12,000 a year of the middle housing of a servo motor, which holds the stator, joins two end shields and sheds over 75 W without a fan. z runs from the motor's mounting face, negative to the rear.

The stator is a steel stack 118.18 across, from z = -28 to -78, with a nib 4 wide reaching radius 59.8 at 165 degrees. It must not turn under 16.2 N m at up to 150 C. The shields meet the frame at z = -12 and -100, each with a 121 spigot 6 long that carries an O-ring, four M6 x 25 screws on a 135 circle from 59 degrees and a 3 mm clocking pin at radius 65.5, 64.5 degrees. The screw heads clamp 5.5 mm of shield at the front and 4.5 at the rear.

On the -y side a connector pedestal, 42 wide and sealed by a gasket, needs a flat 65 from the axis, with four M3 on a 27 square centred at z = -73. Three 1.8 mm leads leave near z = -86, and an M4 earth screw sits at x = 3.5, z = -61, both within the gasket. Stay within 130 square. The inside must stay dry.

The section is the same from end to end, so I extrude it in 6063-T6, saw it 1 mm over length, face both ends to 88 mm and bore it. There is no draft to machine away, and the ribs for cooling come with the profile. They are too narrow to help much in still air: with the frame painted black and at 100 C in 40 C air, its outside gives off about 0.044 m2 x 14 W/m2K x 60 K = 37 W, half of the 75. The other 38 W must leave through the front shield, so I ask the lead engineer to make it a condition of the motor's rating that the machine face is at least equal to an aluminium plate 300 x 300 x 12, which, bare and open to the air on both sides, passes about 0.17 m2 x 5.6 W/m2K x 40 K = 38 W and at 80 C is still 20 K cooler than the frame.

The extruded bore is 116. I open it to 118 down to z = -78, which leaves a 1 mm step as the stator's stop. The 0.18 of interference takes 139 K of differential growth to vanish. A groove in the bore, 4.4 wide, leads the nib in and sets the stator's angle.

The M6 threads start 8 mm below each end face, behind a 6.6 relief, so that the screws have length to stretch. Under the pedestal the wall is thin: the M3 holes are flat-bottomed and 6.5 deep, which leaves just under 0.8 mm of metal and no leak path. The leads get a 15 x 7 slot behind the stator. A 0.5 chamfer finishes the outline at both ends.

CAD program (build123d, mm):

```python
"""Frame."""

import math
from functools import cache
from build123d import *

def polar(radius, angle):
    return radius * math.cos(math.radians(angle)), radius * math.sin(math.radians(angle))


def lean(depth, angle):
    """How far a slope at this angle rises over a run: here, the height of a drill's point."""
    return abs(depth) * math.tan(math.radians(angle))


def pattern(radius, count, start=0):
    return [polar(radius, start + 360 * k / count) for k in range(count)]


def corners(pitch):
    return [(x * pitch / 2, y * pitch / 2) for x, y in ((1, 1), (-1, 1), (-1, -1), (1, -1))]


LEAD_IN = 0.5
PITCH = {2: 0.4, 2.5: 0.45, 3: 0.5, 4: 0.7, 5: 0.8, 6: 1.0}
CLEARANCE = {2: 2.2, 2.5: 2.7, 3: 3.4, 4: 4.5, 6: 6.6}
FRAME_FRONT, FRAME_LENGTH = -12, 88
FRAME_REAR = FRAME_FRONT - FRAME_LENGTH
POWER_Z = -73
SQUARE = 130
ARM, WAIST_D, SEAM = 83, 129, 0.5
FACE_GROOVES = [(25.2, 28, 3), (29.2, 30.8, 3), (32.3, 33.7, 1), (36.4, 37.8, 1)]  # from, to, depth
LOW_RIB_DROP = 1.5
FLANK_GROOVES = [(62.5, 61.4, 0.6), (58.8, 57.7, 0.6)]
FINE_FROM, FINE_PITCH, FINE_WIDTH, FINE_DEPTH, FINE_COUNT = 57, 0.9, 0.6, 0.35, 8
TIE_PCD, TIE_ANGLE = 135, 59
TIE_THREAD = 23
TIE_DRILL = 26
TIE_RELIEF = 8  # the threads begin this deep, so that each screw stretches over two diameters and keeps its preload
TIE_SCREWS = pattern(TIE_PCD / 2, 4, TIE_ANGLE)
SPIGOT_D = 121
SPIGOT_LENGTH = 6
CLOCK_PIN, CLOCK_D, CLOCK_LENGTH, CLOCK_PROUD = polar(65.5, 64.5), 3, 8, 2.4  # one pin at each end clocks the shields
FRAME_BORE, EXTRUDED_BORE = 118, 116
GUIDE_ANGLE, GUIDE_WIDTH, GUIDE_FLOOR = 165, 4.4, 60.1  # the extruded groove that leads the stator in
LEAD_SLOT_Z, LEAD_SLOT = -86, (15, 7)
EARTH_X, EARTH_Z = 3.5, -61
PEDESTAL_THREAD, PEDESTAL_DRILL = 5.75, 6.5  # flat-bottomed, for a bottoming tap
SHEET, SHEETS = 0.5, 100
STACK = SHEET * SHEETS
STACK_FRONT = -28
STACK_REAR = STACK_FRONT - STACK
NIB_R = 0.4
POWER_SHELL = (35, 27, 28.6, 24.4, 19.6, 25.4)  # MIL-DTL-5015 shell 18, thread 1-1/8-18


def half_section(points):
    """A face through (radius, z) points, to be revolved about z."""
    with BuildSketch(Plane.XZ) as sketch:
        with BuildLine():
            Polyline(*points, close=True)
        make_face()
    return sketch.sketch


def cross_outline(z, span=SQUARE):
    """Four arms round a waist: the frame's outline, before its grooves."""
    with BuildSketch(Plane.XY.offset(z)) as sketch:
        RectangleRounded(span, ARM, 1.5)
        RectangleRounded(ARM, span, 1.5)
        Circle(WAIST_D / 2)
    return sketch.sketch


def tapped_hole(size, thread, drill, point=31):
    """A blind tapped hole that enters at z = 0 and runs down, ending in the drill's point."""
    core = (size - PITCH[size]) / 2
    with BuildPart() as hole:
        revolve(half_section([(0, 0), (size / 2, 0), (size / 2, -thread), (core, -thread), (core, -drill), (0, -drill - lean(core, point))]), Axis.Z)
    return hole.part


def drilled_hole(diameter, depth, point=31):
    """A plain hole that enters at z = 0 and runs down, ending in the drill's point."""
    r = diameter / 2
    with BuildPart() as hole:
        revolve(half_section([(0, 0), (r, 0), (r, -depth), (0, -depth - lean(r, point))]), Axis.Z)
    return hole.part


RECESS = SPIGOT_LENGTH + 0.5
FRAME_BORE_LINE = [(SPIGOT_D / 2 + LEAD_IN, FRAME_FRONT), (SPIGOT_D / 2, FRAME_FRONT - 2 * LEAD_IN), (SPIGOT_D / 2, FRAME_FRONT - RECESS),
                   (FRAME_BORE / 2 + LEAD_IN, FRAME_FRONT - RECESS), (FRAME_BORE / 2, FRAME_FRONT - RECESS - 2 * LEAD_IN), (FRAME_BORE / 2, STACK_REAR), (EXTRUDED_BORE / 2, STACK_REAR)]
FRAME_REAR_LINE = [(SPIGOT_D / 2 + LEAD_IN, FRAME_REAR), (SPIGOT_D / 2, FRAME_REAR + 2 * LEAD_IN), (SPIGOT_D / 2, FRAME_REAR + RECESS), (EXTRUDED_BORE / 2, FRAME_REAR + RECESS)]


@cache
def frame_profile():
    """The extruded section: grooved faces, finely ribbed flanks, and a bore with a guide groove."""
    with BuildSketch() as grooves:
        for start, end, depth in [*FACE_GROOVES, (FACE_GROOVES[0][0], FACE_GROOVES[1][1], LOW_RIB_DROP)]:
            with Locations(((start + end) / 2, SQUARE / 2)):
                RectangleRounded(end - start, 2 * depth, 0.4)
        for start, end, depth in FLANK_GROOVES:
            with Locations((ARM / 2, (start + end) / 2)):
                RectangleRounded(2 * depth, start - end, 0.4)
        fine = [Location((ARM / 2, FINE_FROM - k * FINE_PITCH)) for k in range(FINE_COUNT)]
        fine += [Location(polar(WAIST_D / 2, 45 + k * math.degrees(2 * FINE_PITCH / WAIST_D)), 45 + k * math.degrees(2 * FINE_PITCH / WAIST_D)) for k in (1, 2, 3)]
        with Locations(*fine):
            Polygon((-FINE_DEPTH, 0), (0.1, -FINE_WIDTH / 2), (0.1, FINE_WIDTH / 2), align=None)
        mirror(about=Plane.YZ)
    with BuildSketch() as profile:
        add(cross_outline(0))
        with PolarLocations(0, 4):
            add(grooves.sketch, mode=Mode.SUBTRACT)
        Circle(EXTRUDED_BORE / 2, mode=Mode.SUBTRACT)
        with PolarLocations(GUIDE_FLOOR - 2, 1, GUIDE_ANGLE):
            RectangleRounded(4, GUIDE_WIDTH, NIB_R, mode=Mode.SUBTRACT)
    return profile.sketch


CONNECTOR_FACE = Plane.XZ.offset(SQUARE / 2)
PEDESTAL_SCREWS = [(x, POWER_Z + z) for x, z in corners(POWER_SHELL[1])]


@cache
def make_frame():
    with BuildPart() as frame:
        # A chamfer at each end makes the seams
        extrude(cross_outline(FRAME_REAR), amount=FRAME_LENGTH)
        chamfer(frame.edges().filter_by(Plane.XY), SEAM)
        with BuildSketch(Plane.XY.offset(FRAME_REAR)):
            add(frame_profile())
        extrude(amount=FRAME_LENGTH, mode=Mode.INTERSECT)
        # Stator seat with its shoulder, and a recess for each shield
        revolve(half_section([(0, FRAME_FRONT), *FRAME_BORE_LINE, (0, STACK_REAR)]), Axis.Z, mode=Mode.SUBTRACT)
        revolve(half_section([(0, FRAME_REAR), *FRAME_REAR_LINE, (0, FRAME_REAR + RECESS)]), Axis.Z, mode=Mode.SUBTRACT)
        # At each end four counter-drilled M6 and a pin's hole, drilled from the solid
        for z, turn in ((FRAME_FRONT, 0), (FRAME_REAR, 180)):
            with Locations(*[Location((x, y, z), (turn, 0, 0)) for x, y in TIE_SCREWS]):
                add(tapped_hole(6, TIE_THREAD, TIE_DRILL), mode=Mode.SUBTRACT)
                add(drilled_hole(CLEARANCE[6], TIE_RELIEF), mode=Mode.SUBTRACT)
            with Locations((*CLOCK_PIN, z)):
                Cylinder(CLOCK_D / 2, 2 * (CLOCK_LENGTH - CLOCK_PROUD), mode=Mode.SUBTRACT)
        # Under the pedestal: the leads' slot, the earth screw's thread and four blind M3
        with BuildSketch(CONNECTOR_FACE):
            with Locations((0, LEAD_SLOT_Z)):
                SlotOverall(*LEAD_SLOT)
            with Locations((EARTH_X, EARTH_Z)):
                Circle(4 / 2)
        extrude(amount=-10, mode=Mode.SUBTRACT)
        with Locations(CONNECTOR_FACE):
            with Locations(*PEDESTAL_SCREWS):
                add(tapped_hole(3, PEDESTAL_THREAD, PEDESTAL_DRILL, 0), mode=Mode.SUBTRACT)
    return frame.part


result = make_frame()
```
